Cooling air leaves a welding power source through its front. The grille there must let it out and keep rain and fingers from getting in. Datum: centre line, floor, and the steel front wall.

- Wall: four 4.2 mm self-tapping screws from behind, at x = ±60, heights 156 and 281.
- Air slots in the wall: x = -91 to 91, heights 168 to 267.
- A moulded bezel lies between: its face is 33 ahead of the wall to x = ±107, then slopes back to 7 ahead at x = ±149.7. It is open behind the grille to x = ±97, up to height 290, and within x = ±70 on up to 330.
- The panel above has a tab, 96 wide at height 302.6 and 112 at 307, 3 thick, which lies in the grille's top edge.
- Sockets below end at height 137; the panel starts at 306.5.
- IP23; flame retardant; dragged against walls.

IP23 means spray from up to 60° off vertical, so the openings must face down. Six lips, 25 mm apart, slope outward by about 9 mm, and the air leaves under each one. Sheet can't form that round two sloping corners, so the grille is moulded in ABS V0.

Under each lip are three mouths, 15, 108 and 15 mm wide. The 12 mm ribs between them stand at x = ±60, where the four bosses run back to the wall. The mouths widen inward, so the mould's core shuts on the cavity there and no slides are needed.

The bosses seat on the steel wall and hold the grille 0.5 mm off the bezel. Two mouldings therefore never fight over one seat. The front is about 2.6 mm thick and wraps round both corners, where the lips' lines run on as steps.

The top edge is cut out for the panel's tab with 0.3 mm all round, and a little deeper in the middle.

The part in build123d (millimetres):

```python
"""Grille. x runs from the centre line and z up from the floor; the steel front wall is at y = 36, and the front looks to -y. The hood is the panel above."""

import math
from build123d import *

DRAFT = math.tan(math.radians(1.2))
SHUT_OFF = math.tan(math.radians(3))  # lean of an edge along which a mould's halves shut on each other
SHELL = 3  # wall of the mouldings
STANDING = (Align.CENTER, Align.CENTER, Align.MIN)


def up(z, x=0, y=0):
    return Plane((x, y, z), (1, 0, 0), (0, 0, 1))


def left(y, x=0, z=0):
    """A face that looks to +y; its spots are (x, -z)."""
    return Plane((x, y, z), (1, 0, 0), (0, 1, 0))


def right(y, x=0, z=0):
    """A face that looks to -y; its spots are (x, z)."""
    return Plane((x, y, z), (1, 0, 0), (0, -1, 0))


def square(a, b=None):
    return [(i * a / 2, j * (b or a) / 2) for i, j in ((1, 1), (-1, 1), (-1, -1), (1, -1))]


def rod(plane, d, z0, z1, d1=None, mode=Mode.ADD):
    """A cylinder, or a cone that ends d1 across, along the plane's normal."""
    with Locations(plane.offset(z0).location):
        if d1 is None:
            Cylinder(d / 2, z1 - z0, align=STANDING, mode=mode)
        else:
            Cone(d / 2, d1 / 2, z1 - z0, align=STANDING, mode=mode)


def outline(plane, corners, radius=0):
    """A sketch through corners, rounded by radius."""
    with BuildSketch(plane) as sketch:
        with BuildLine():
            if radius:
                FilletPolyline(*corners, radius=radius, close=True)
            else:
                Polyline(*corners, close=True)
        make_face()
    return sketch.sketch


def prism(plane, corners, depth, radius=0, mode=Mode.ADD):
    extrude(outline(plane, corners, radius), depth, dir=plane.z_dir, mode=mode)


def faceted(corners, radius, wall=0, parting=None):
    """A convex body through corners, with rounded edges and draft from the parting; with wall, the room inside it."""
    with BuildPart() as body:
        ConvexPolyhedron(corners)
        facets = []
        for face in body.faces():
            normal, at = face.normal_at(), face.center()
            if parting and abs(normal.dot(parting.z_dir)) < DRAFT / 2:
                at -= parting.z_dir * (at - parting.origin).dot(parting.z_dir)
                facets += [Plane(at, z_dir=normal + parting.z_dir * lean) for lean in (DRAFT, -DRAFT)]
            else:
                facets.append(Plane(at, z_dir=normal))
        for facet in facets:
            if radius or parting or wall:
                split(bisect_by=facet.offset(-max(radius, wall + 1) if radius else -wall), keep=Keep.BOTTOM)
        if radius:
            offset(amount=max(radius - wall, 1))
    return body.part


def inset(corners, by):
    """A counter-clockwise outline, moved inward."""
    out = []
    for k, corner in enumerate(corners):
        at = Vector(*corner)
        a, b = (at - Vector(*corners[k - 1])).normalized(), (Vector(*corners[(k + 1) % len(corners)]) - at).normalized()
        point = at + Vector(-a.Y - b.Y, a.X + b.X) * (by / (1 + a.dot(b)))
        out.append((point.X, point.Y))
    return out


def upright(plan, *zs):
    """The corners of an (x, y) outline at each z."""
    return [(x, y, z) for z in zs for x, y in plan]


def both_sides(corners):
    return [(side * x, y, z) for side in (1, -1) for x, y, z in corners]


CASE_W = 300
CASE_H = 480
FEET = 72
TOP_Z = FEET + CASE_H
SIDE_X = CASE_W / 2
FRONT_Y = 36
LEAN_Z = 318
SHOULDER_H = 24
ROOF_X = 107
TAPPER = 3.2
GRILLE_BOSSES = [(side * 60, z) for side in (1, -1) for z in (156, 281)]
BEZEL_FACE = [(3, FEET), (3, LEAN_Z), (31, TOP_Z - SHOULDER_H), (53, TOP_Z)]
BEZEL_HALF, BEZEL_CHEEK = SIDE_X - 0.3, [(29, FEET + 0.6), (29, LEAN_Z), (57, TOP_Z - SHOULDER_H)]
GRILLE_Z, SLATS, SLAT_PITCH, SLAT_HALF = (146, 306), 6, 25, 97
HOOD_TAB = [(-48, 302.6), (48, 302.6), (56, 307), (-56, 307)]
GATE_RELIEF = (16, 0.8)  # in the grille, under the gate on the hood's tab
FRONT_ROOM = 0.5  # grille and hood seat on the front wall by their bosses, and stand so far off the bezel
BACK_Y = BEZEL_FACE[0][0] - FRONT_ROOM


def bosses(spots, root, end=FRONT_Y):
    """Screw bosses from y = root back to the front wall, or to end."""
    for x, z in spots:
        rod(left(0, x, z), 9.4, root, end, 8.2)
        rod(left(0, x, z), TAPPER + 0.25 - max(0.75, 0.02 * (end - root)), root + 1, end, TAPPER + 0.25, Mode.SUBTRACT)


GRILLE_PLAN = [(-SIDE_X - 0.2, FRONT_Y), (-SIDE_X - 0.1, 28.8), (-ROOF_X, 2.9), (ROOF_X, 2.9), (SIDE_X + 0.1, 28.8), (SIDE_X + 0.2, FRONT_Y)]


def slat(z, back=0):
    foot = z - SLAT_PITCH + 8
    return faceted(both_sides([(SLAT_HALF, 1 + back, z), (SLAT_HALF, 1 + back, foot - 10 * SHUT_OFF), (SLAT_HALF - 14, back - 9, foot)]), 0)


def cheek_step(z, side):
    """The slat's line runs on round the corner."""
    (x0, y0), (x1, y1) = GRILLE_PLAN[3:5]
    corners = [(x + end * lift, y0 + (x + end * lift - x0) * (y1 - y0) / (x1 - x0) - SHELL - 1.8 * lift, z - drop) for x, end in ((x0 + 3, 1), (x1, -1)) for lift, drop in ((0, -2), (1, 20), (0, 21))]
    return faceted([(side * x, y, z) for x, y, z in corners], 0)


def grille_behind():
    x, y, end = BEZEL_HALF + FRONT_ROOM, BEZEL_CHEEK[0][0] - FRONT_ROOM / 2, FRONT_Y - 1
    half = [(ROOF_X + FRONT_ROOM / 2, BACK_Y), (x, y), (x + (end - y) * SHUT_OFF, end), (200, end), (200, 200)]
    with BuildPart() as body:
        prism(up(0), half + [(-x, y) for x, y in half[::-1]], 600)
        fillet(body.edges().filter_by(Axis.Z).filter_by_position(Axis.Y, 0, end - 1), SHELL)
    return body.part


def grille_skin():
    outer = inset(GRILLE_PLAN[:-1] + [(SIDE_X + 0.2, 45), (-SIDE_X - 0.2, 45)], -SHELL)
    with BuildPart() as body:
        add(faceted(upright(outer[1:], *GRILLE_Z), 0, parting=left(FRONT_Y + 12)))
        split(bisect_by=left(FRONT_Y - 1), keep=Keep.BOTTOM)
        for k in range(SLATS):
            z = GRILLE_Z[1] - 4 - SLAT_PITCH * k
            add([slat(z), cheek_step(z, 1), cheek_step(z, -1)])
    return body.part


with BuildPart() as part:
    add(grille_skin())
    add(grille_behind(), mode=Mode.SUBTRACT)
    for k in range(SLATS):
        z = GRILLE_Z[1] - 4 - SLAT_PITCH * k
        add(faceted(both_sides([(SLAT_HALF - 3, 3.5, z - 1), (SLAT_HALF - 3, 3.5, z - 14.4), (SLAT_HALF - 14, -4, z - 14.1)]), 0), mode=Mode.SUBTRACT)
        for x0, x1 in ((-SLAT_HALF + 16, -66), (-54, 54), (66, SLAT_HALF - 16)):
            add(faceted([(x, y, z + dz) for x, dx in ((x0, 1), (x1, -1)) for x, y, dz in ((x, 3.5, -1), (x, 3.5, -SLAT_PITCH + 3.5), (x + 0.2 * dx, -5.6, -SLAT_PITCH + 8.2), (x + 0.2 * dx, -5.6, -SLAT_PITCH + 3.8))], 0), mode=Mode.SUBTRACT)
    prism(right(3.5), inset(HOOD_TAB, -0.3), 6, mode=Mode.SUBTRACT)
    prism(right(3.5, 0, HOOD_TAB[0][1] - 0.3), square(GATE_RELIEF[0], 2 * GATE_RELIEF[1]), 6, mode=Mode.SUBTRACT)
    bosses(GRILLE_BOSSES, 2)

result = part.part
```
